Background: a hand-held control pod is parked on the machine's push bow, where the operator can work its keys or take it off with one hand.

Datum: the middle of the bow's crossbar, on the plane of the support's top edges; y points toward the pod's upper end.
- Support: a stainless saddle with two level edges, each 3 mm thick and 64 mm long, centred at y = ±11.8.
- Pod: two rubber studs on its back, 40 mm apart at y = 50. Each has an 8 mm waist, 2.6 mm long, between 14 mm heads.
- The pod's rounded lower end lies at y = -1 and is 70 mm wide at y = 16. Its cord leaves there.
- The pod weighs under 0.5 kg; keys are pressed with up to 50 N.
- It must click in and stay put on rough ground.
- Rain and site dirt. Sixty a year.

The pod needs a light, flat carrier with two snap slots. I cut it from 3 mm 304 sheet by laser and weld it on the saddle's edges; it needs no paint that the studs would rub off.

The slots are open at the top, so the pod slides in downward and its weight keeps it there. They are 7.2 mm wide, 0.8 mm less than the rubber waists, and end in 8 mm round seats: the studs squeeze through and click. Flared mouths help to find them. The 2.6 mm waists grip the 3 mm sheet with 0.4 mm of squeeze. On 2 mm sheet they would have 0.6 mm of play. Both studs sit at one height, so across their 14 mm heads the pod could then rock by 0.6/14, about 2.5°, or 4 mm for every 100 mm above the studs: it would rattle and not stay put on rough ground.

Two ears, folded up 32 mm, stand 84 mm apart inside and leave at least 7 mm on each side of the pod's lower end. Square upper corners could cut the hand that takes the pod, so they are rounded to 8 mm, and I have the edges deburred. The edge between them stays flat and open for the cord. A 32 x 14 mm window lies clear of the saddle's welds.

The model, in build123d:

```python
"""Bow cradle."""

import math
from build123d import *

Z = Vector(0, 0, 1)
SHEET = 3  # the studs' waists are 2.6 long, and grip it
POD_STUD_X = 20
POD_STUD_D = 8
POD_SLOT = 7.2


def outline(corners):
    """A face from corners (u, v), or (u, v, radius) where the corner is rounded."""
    points, edges, ends = [Vector(c[0], c[1]) for c in corners], [], []
    for k, here in enumerate(points):
        back, on = (points[k - 1] - here).normalized(), (points[(k + 1) % len(points)] - here).normalized()
        radius, half = corners[k][2] if len(corners[k]) > 2 else 0, math.radians(back.get_angle(on)) / 2
        leg = radius / math.tan(half)
        ends.append((here + back * leg, here + (back + on).normalized() * (radius / math.sin(half) - radius), here + on * leg))
    for k, (first, middle, last) in enumerate(ends):
        if (ends[k - 1][2] - first).length > 1e-6:
            edges.append(Edge.make_line(ends[k - 1][2], first))
        if (first - last).length > 1e-6:
            edges.append(Edge.make_three_point_arc(first, middle, last))
    face = Face(Wire(edges))
    return face if face.normal_at().Z > 0 else -face


def folded(line, thickness, radius=None):
    """The section of a folded sheet: line is its outer face, and turns left at every bend."""
    radius, points, inner = radius or thickness, [Vector(*p) for p in line], []
    lefts = [Z.cross((b - a).normalized()) for a, b in zip(points, points[1:])]
    for k, here in enumerate(points):
        one, two = lefts[max(k - 1, 0)], lefts[min(k, len(lefts) - 1)]
        inner.append(here + (one + two) * (thickness / (1 + one.dot(two))))
    bend = [0, *[1] * (len(points) - 2), 0]
    return outline([(p.X, p.Y, (radius + thickness) * b) for p, b in zip(points, bend)] + [(p.X, p.Y, radius * b) for p, b in zip(inner, bend)][::-1])


def rounded(width, height, radius, at=(0, 0)):
    return outline([(at[0] + i * width / 2, at[1] + k * height / 2, radius) for i, k in ((-1, -1), (1, -1), (1, 1), (-1, 1))])


def disc(diameter, at=(0, 0)):
    return Face(Wire.make_circle(diameter / 2, Plane((*at, 0))))


def prism(face, plane, start, end, mode=Mode.ADD):
    """A face laid on plane and extruded from start to end, in the piece that is being built."""
    extrude(plane.offset(start) * face, amount=end - start, dir=plane.z_dir, mode=mode)


def stud_slots(seat, mouth):
    """Two slots for the pod's studs, open at the top and narrower than their seats."""
    with BuildSketch(mode=Mode.PRIVATE) as slots:
        for x in (-POD_STUD_X, POD_STUD_X):
            add(disc(POD_STUD_D, (x, seat)))
            add(outline([(x + side * wide / 2, v) for side in (-1, 1) for wide, v in ((POD_SLOT, seat), (POD_SLOT, mouth - 4), (POD_SLOT + 4, mouth + 4), (POD_SLOT + 4, mouth + 10))[::-side]]))
    return slots.sketch.faces()


with BuildPart() as cradle:
    prism(outline([(-39, -14), (-24, -30, 10), (24, -30, 10), (39, -14), (39, 60, 3), (0, 68, 40), (-39, 60, 3)]), Plane.XY, 0, SHEET)
    prism(folded([(-45, 32), (-45, 0), (45, 0), (45, 32)], SHEET), Plane.XZ, -16, 6)  # the ears, 84 apart inside
    fillet(cradle.edges().filter_by(Axis.X).group_by(Axis.Z)[-1], 8)  # the ears' upper corners, where a hand takes the pod
    for slot in stud_slots(50, 64):
        prism(slot, Plane.XY, 0, SHEET, Mode.SUBTRACT)
    prism(rounded(32, 14, 3, (0, 26)), Plane.XY, 0, SHEET, Mode.SUBTRACT)

result = cradle.part
```
